The housing carries a joint motor and leads its heat to the robot. Sizes in mm; z runs rearward from the front mounting face, angles from x.
- Robot link: nine M3 on 73, every 40° from 270°, 8 deep; three dowels of 3, 4 deep, at 90°, 210°, 330°; spigot 43, 3 high.
- Bearings 37 × 4 at z -1.3 (from the front) and 17.9 (from the rear), with 0.8 snap rings in 38 grooves.
- Ring gear 36.5, z 8.2 to 17.9, pressed from the rear with retaining compound: plain pilot 36.52 to z 13, then a knurl up to 36.56; 14.8 N·m.
- Stator bore 40, z 6.5 to 18.4, bonded, 25 W.
- Rotor 67 across from z 6.2; its web crosses at z 24.1. Leads reach down to z 2.7 and climb at radius 35.4 beside 270°.
- Rear plate at z 25.5: bore 68.4, same nine M3.
Dry use, 20,000 yearly, no side slides in tools.

Heat and concentric seats decide this part. A central tube, one piece with the front face, holds the bearings and ring gear inside and the stator outside. All those seats are turned in one chucking, so the rotor's gap stays even.

Die-cast A380 suits 20,000 a year and conducts well: 25 W along the 6 mm from mid-stator to its front end, through 205 mm² of tube, costs about 8 K. The tube is 39.92 mm outside, which leaves 0.04 mm a side for glue, down to 0.02 mm where the pressed-in ring gear swells the tube, and it ends at z 23.6, 0.5 mm short of the rotor's web.

The drum is 78.5 mm across, with 1.25 mm outside the M3 threads. Its wall is 1.3 mm at the open end and thickens inward with 2° of draft. Nine ribs carry the screw holes, which run through, threaded 8 mm from the front and 7 mm from the rear. The leads climb between ribs. The floor is 1.8 mm thick, rising to 2.3 mm at the tube, below the leads.

The part in CadQuery (millimetres):

```python
"""Housing."""

import math
import cadquery as cq

CASE_D = 78.5
HOUSING_L = 25.5
BOSS_D, BOSS_H = 43, 3
EDGE, MOUTH = 0.3, 0.2  # edge break and lead-in; countersink at a small hole's mouth
BOLT_R, BOLTS, BOLT_START = 36.5, 9, 270  # mounting face: nine M3 on 73
FRONT_THREAD, REAR_THREAD = 8, 7
CASE_DOWEL_D, CASE_DOWEL_DEPTH, CASE_DOWEL_START = 3, 4, 90
WALL, FLOOR, CORE_DRAFT, CAST_R, ROOT_R = 1.3, 1.8, 2, 1, 0.5
FLOOR_AT_TUBE, FLOOR_FLAT_R = 2.3, 31  # the floor thickens toward the tube, which tilts it
RIB_R, RIB_W, DOWEL_RIB_TOP = 36.1, 4.6, 7  # ribs round the rim holes
ROTOR_ROOM_D, ROTOR_ROOM_Z = 68.4, 4.5  # the ribs are bored for the rotor and the rear plate's spigot
TAP_DRILL = {2: 1.6, 3: 2.5, 4: 3.3}
DRILL_POINT, REAM_ROOM = 140, 0.6
MAIN_OD = 37
MAIN_W = 4
MAIN_OUTER_D = 35  # shoulders bear on the outer ring from here
FRONT_BEARING_Z, REAR_BEARING_Z = -1.3, 17.9
SNAP_OD = 38
SNAP_GROOVE_W = 0.9
SEAT_PLAY = 0.02
TUBE_END = 23.6
RING_OD = 36.5
RING_Z = 8.2
STATOR_ID = 40
STATOR_Z = 6.5
GLUE = 0.08  # play of the bonded seat, of which the ring gear's pilot and knurl take 0.04 at most


def tan(degrees):
    return math.tan(math.radians(degrees))


def turned(points):
    """A round piece from the (radius, z) points of its half section."""
    return cq.Workplane("XZ").polyline(points).close().revolve(360, (0, 0, 0), (0, 1, 0))


def pilot(d):
    """The drill before a reamer."""
    return round(d - 0.2, 1)


def blind_hole(d, depth):
    """A reamed blind hole from z = 0 up, with its lead-in and the pilot hole that runs on beyond it."""
    r, drill_r = d / 2, pilot(d) / 2
    return turned([
        (0, 0), (r + EDGE, 0), (r, EDGE), (r, depth), (drill_r, depth), (drill_r, depth + REAM_ROOM),
        (0, depth + REAM_ROOM + drill_r / tan(DRILL_POINT / 2)),
    ])


def bolt_hole():
    """A hole through the rim, tapped M3 from both ends and countersunk at the front."""
    r, drill_r = 1.5, TAP_DRILL[3] / 2
    return turned([
        (0, 0), (r + MOUTH, 0), (r, MOUTH), (r, FRONT_THREAD), (drill_r, FRONT_THREAD),
        (drill_r, HOUSING_L - REAR_THREAD), (r, HOUSING_L - REAR_THREAD), (r, HOUSING_L), (0, HOUSING_L),
    ])


def on_bolt_circle(tool, count, start):
    shape = tool.val()
    return cq.Workplane("XY").polarArray(BOLT_R, start, 360, count).eachpoint(lambda loc: shape.moved(loc))


TUBE_FOOT = (BOSS_D / 2 + (STATOR_Z - FLOOR_AT_TUBE) * tan(2 * CORE_DRAFT), FLOOR_AT_TUBE)


def floor_section(top):
    """From the inside of a thick wall, out of which housing_room is taken, along the floor to the tube."""
    return [(FLOOR_FLAT_R + 0.6, top), (FLOOR_FLAT_R + 0.6, FLOOR), (FLOOR_FLAT_R, FLOOR), TUBE_FOOT]


def housing_room():
    """The cast room inside the wall, between nine ribs round the mounting holes and three short ones round the dowel holes."""
    lean = (HOUSING_L - FLOOR) * tan(CORE_DRAFT)
    foot = (
        cq.Sketch()
        .circle(CASE_D / 2 - WALL - lean)
        .parray(RIB_R, BOLT_START, 360, BOLTS)
        .circle(RIB_W / 2 + lean, mode="s")
        .reset()
        .vertices()
        .filter(lambda v: abs(v.Center().y) > 0.01)
        .fillet(CAST_R)  # where ribs meet the wall
        .reset()
    )
    dowel_ribs = (
        cq.Workplane("XY", origin=(0, 0, DOWEL_RIB_TOP))
        .polarArray(RIB_R + RIB_W / 2, CASE_DOWEL_START, 360, 3)
        .slot2D(2 * RIB_W, RIB_W)
        .extrude(-DOWEL_RIB_TOP, taper=-CORE_DRAFT)
    )
    return (
        cq.Workplane("XY", origin=(0, 0, FLOOR))
        .placeSketch(foot)
        .extrude(HOUSING_L, taper=-CORE_DRAFT)
        .faces("<Z")
        .edges()
        .fillet(ROOT_R)
        .cut(dowel_ribs)
        .cut(cq.Workplane("XY").circle(FLOOR_FLAT_R + 0.3).extrude(2 * HOUSING_L))
    )


rim, boss, tube, seat = CASE_D / 2, BOSS_D / 2, (STATOR_ID - GLUE) / 2, (MAIN_OD + SEAT_PLAY) / 2
groove, ring, land = SNAP_OD / 2, RING_OD / 2, MAIN_OUTER_D / 2
front, back = FRONT_BEARING_Z + MAIN_W, REAR_BEARING_Z + MAIN_W
points = [
    (seat + EDGE, -BOSS_H), (boss - EDGE, -BOSS_H), (boss, EDGE - BOSS_H), (boss, 0), (rim - EDGE, 0), (rim, EDGE),
    (rim, HOUSING_L - 0.15), (rim - 0.15, HOUSING_L), *floor_section(HOUSING_L),
    (boss, STATOR_Z), (tube, STATOR_Z), (tube, TUBE_END - EDGE), (tube - EDGE, TUBE_END),
    (seat + EDGE, TUBE_END), (seat, TUBE_END - EDGE), (seat, back + SNAP_GROOVE_W), (groove, back + SNAP_GROOVE_W),
    (groove, back), (seat, back), (seat, REAR_BEARING_Z), (ring, REAR_BEARING_Z - 0.5), (ring, RING_Z), (land, RING_Z),
    (land, front), (seat, front), (seat, FRONT_BEARING_Z), (groove, FRONT_BEARING_Z),
    (groove, FRONT_BEARING_Z - SNAP_GROOVE_W), (seat, FRONT_BEARING_Z - SNAP_GROOVE_W), (seat, EDGE - BOSS_H),
]
section = (
    cq.Sketch()
    .polygon([*points, points[0]])
    .vertices(cq.selectors.NearestToPointSelector(TUBE_FOOT))
    .fillet(CAST_R)
    .reset()
)
room = ROTOR_ROOM_D / 2
rotor_room = turned([
    (room - 3, ROTOR_ROOM_Z), (room, ROTOR_ROOM_Z), (room, HOUSING_L - EDGE), (room + EDGE, HOUSING_L),
    (room - 3, HOUSING_L),
])

housing = (
    cq.Workplane("XZ")
    .placeSketch(section)
    .revolve(360, (0, 0, 0), (0, 1, 0))
    .cut(housing_room())
    .cut(rotor_room)
    .cut(on_bolt_circle(bolt_hole(), BOLTS, BOLT_START))
    .cut(on_bolt_circle(blind_hole(CASE_DOWEL_D, CASE_DOWEL_DEPTH), 3, CASE_DOWEL_START))
)

result = housing
```
